Two rear bolts join a survey drone's wing to its pod. Each passes through a metal bush, and this part holds both bushes inside the wing.

Datum: centreline and chord plane, y aft.

- Bushes stand at x = ±35, y = 46. Each has a 10 mm shank from z = −6.5 and a 14 mm head, 6 mm high, with its top at z = +13.2. They are glued in.
- Pass up to 150 N per bush, up or down, into two ribs whose facing sides are at x = ±62.
- Fit between the lined skins, which lie at z = −4.7 and +11.8 beside the ribs at y = 46. The upper skin rises toward the centreline.
- It is built in before the upper skin closes, and can't be reached afterwards.
- Service from −10 to 45 °C; 100 a year.

Two round sockets, a beam and two gluing faces have to fit in 16 mm of height under curved skins. Powder-printed PA12 makes them as one piece with no tool.

A 6 mm web runs from rib to rib through both bosses. Each bush stands 27 mm from its rib, so 150 N gives 4 N m. On a section 6 mm wide and 16.4 mm high that is 15 MPa, about a third of what PA12 bears.

The bosses are 19 mm across. Their bores are 10.3 mm for the shank and 14.3 mm for the head, which leaves 0.15 mm of glue all round. The head rests on the step between the bores, so a downward load doesn't depend on the glue.

At each rib the web spreads into a flange 24 mm wide and 2 mm thick. Its glue area is near 390 mm², so 150 N shears it at only 0.4 MPa.

The model, in FreeCAD:

```python
"""Rear hardpoint."""

import math
import FreeCAD as App
import Part
from FreeCAD import Vector

BOND, THIN_BOND = 0.15, 0.08  # glue lines
JOINT_X = 447
CENTRE_ROWS = [(0, -107, 141, 26), (JOINT_X, -107, 100, 26)]  # x, leading edge, trailing edge, thickness
CAMBER = 0.16  # of the thickness
TRAILING = 1.0  # thickness of the trailing edges
SKIN, LINER_T = 0.95, 0.2
SHELL = SKIN + BOND + LINER_T
UNDER_SKIN = SHELL + THIN_BOND  # how far ribs and webs stay under the surface
HUMP_HALF, HUMP_FROM, HUMP_RISE = 40, -35, 15  # pusher fairing on the centre wing
CENTRE_RIBS = (62, 160, 255, 350)
HARD_FLANGE = 2
HARD_W = 24
CROSS_WEB = 6  # the webs that run from a bush along the span
BUSHES = {"pod rear": (35, 46)}
BUSH_SHANK = 10
BUSH_HEAD_H = 6
BUSH_HEAD = {"pod": 14}


def between(rows, at):
    """The sizes at a station on the straight line through two rows."""
    a, b = rows
    return [p + (q - p) * (at - a[0]) / (b[0] - a[0]) for p, q in zip(a[1:], b[1:])]


def foil_z(s, side, thick):
    """Height of the upper (1) or lower (-1) surface of a NACA four-digit section at the share s of its chord."""
    half = 5 * thick * (0.2969 * math.sqrt(s) - 0.126 * s - 0.3516 * s ** 2 + 0.2843 * s ** 3 - 0.1036 * s ** 4) + s * TRAILING / 2
    return CAMBER * thick * (1 - ((s - 0.4) / (0.4 if s < 0.4 else 0.6)) ** 2) + side * half


def foil_points(x, lead, trail, thick, side, wall, upto):
    """Points along one surface from the leading edge aft, one wall under it."""
    def spot(s):
        return Vector(x, lead + s * (trail - lead), foil_z(s, side, thick))

    points = [Vector(x, lead + wall, 0)]
    for k in range(1, 19):
        s = upto * (1 - math.cos(math.pi * k / 36))
        way = (spot(s + 1e-4) - spot(s - 1e-4)).normalize()
        points.append(spot(s) + Vector(0, side * wall * way.z, -side * wall * way.y))
    return points


def foil_curve(points):
    curve = Part.BSplineCurve()
    curve.interpolate(Points=points, Parameters=[float(k) for k in range(len(points))])
    return curve.toShape()


def foil(x, lead, trail, thick, wall):
    """The room inside a section, which stops where it gets too thin."""
    upto = 1 - (2 * wall + 0.6) / (2.3 * thick)
    upper, lower = [foil_points(x, lead, trail, thick, side, wall, upto) for side in (1, -1)]
    return Part.Wire([foil_curve(upper), Part.makeLine(upper[-1], lower[-1]), foil_curve(lower[::-1])])


def hump(x, y):
    """Height of the pusher fairing over the centre wing."""
    if abs(x) >= HUMP_HALF or y <= HUMP_FROM:
        return 0.0
    return HUMP_RISE * ((y - HUMP_FROM) / (CENTRE_ROWS[0][2] - HUMP_FROM)) ** 1.6 * (1 - (abs(x) / HUMP_HALF) ** 2.2) ** 2


def wing_sizes(x):
    return between(CENTRE_ROWS, abs(x))


def wing_z(x, y):
    """Height of the wing's upper surface."""
    lead, trail, thick = wing_sizes(x)
    return foil_z((y - lead) / (trail - lead), 1, thick) + hump(x, y)


def bush_sizes(kind):
    """Head diameter, and the height of a bush's top in the wing."""
    x, y = BUSHES[kind]
    return BUSH_HEAD[kind.split()[0]], round(wing_z(x, y) - 0.4, 1)


def rod(d, start, end, x, y):
    """An upright cylinder between two heights."""
    return Part.makeCylinder(d / 2, end - start, Vector(x, y, start))


def bush_boss(kind, x):
    return rod(bush_sizes(kind)[0] + 5, -30, 30, x, BUSHES[kind][1])


def bush_bore(kind, x):
    """A bush's head bears on the shoulder."""
    (head, top), y = bush_sizes(kind), BUSHES[kind][1]
    return rod(BUSH_SHANK + 2 * BOND, -30, 30, x, y).fuse(rod(head + 2 * BOND, top - BUSH_HEAD_H, 30, x, y))


def wing_core(x, half):
    """The room between the skins at one station, drawn out to both sides."""
    return Part.Face(foil(-half, *wing_sizes(x), UNDER_SKIN)).extrude(Vector(2 * half, 0, 0))


(x, y), face = BUSHES["pod rear"], CENTRE_RIBS[0] - BOND
web = Part.makeBox(2 * face, CROSS_WEB, 60, Vector(-face, y - CROSS_WEB / 2, -30))
parts = []
for s in (1, -1):
    parts.append(bush_boss("pod rear", s * x))
    start = face - HARD_FLANGE if s > 0 else -face
    parts.append(Part.makeBox(HARD_FLANGE, HARD_W, 60, Vector(start, y - HARD_W / 2, -30)))
piece = web.multiFuse(parts).removeSplitter()
piece = piece.common(wing_core(face, face + 1))
for s in (1, -1):
    piece = piece.cut(bush_bore("pod rear", s * x))

result = piece
Part.show(result)
```
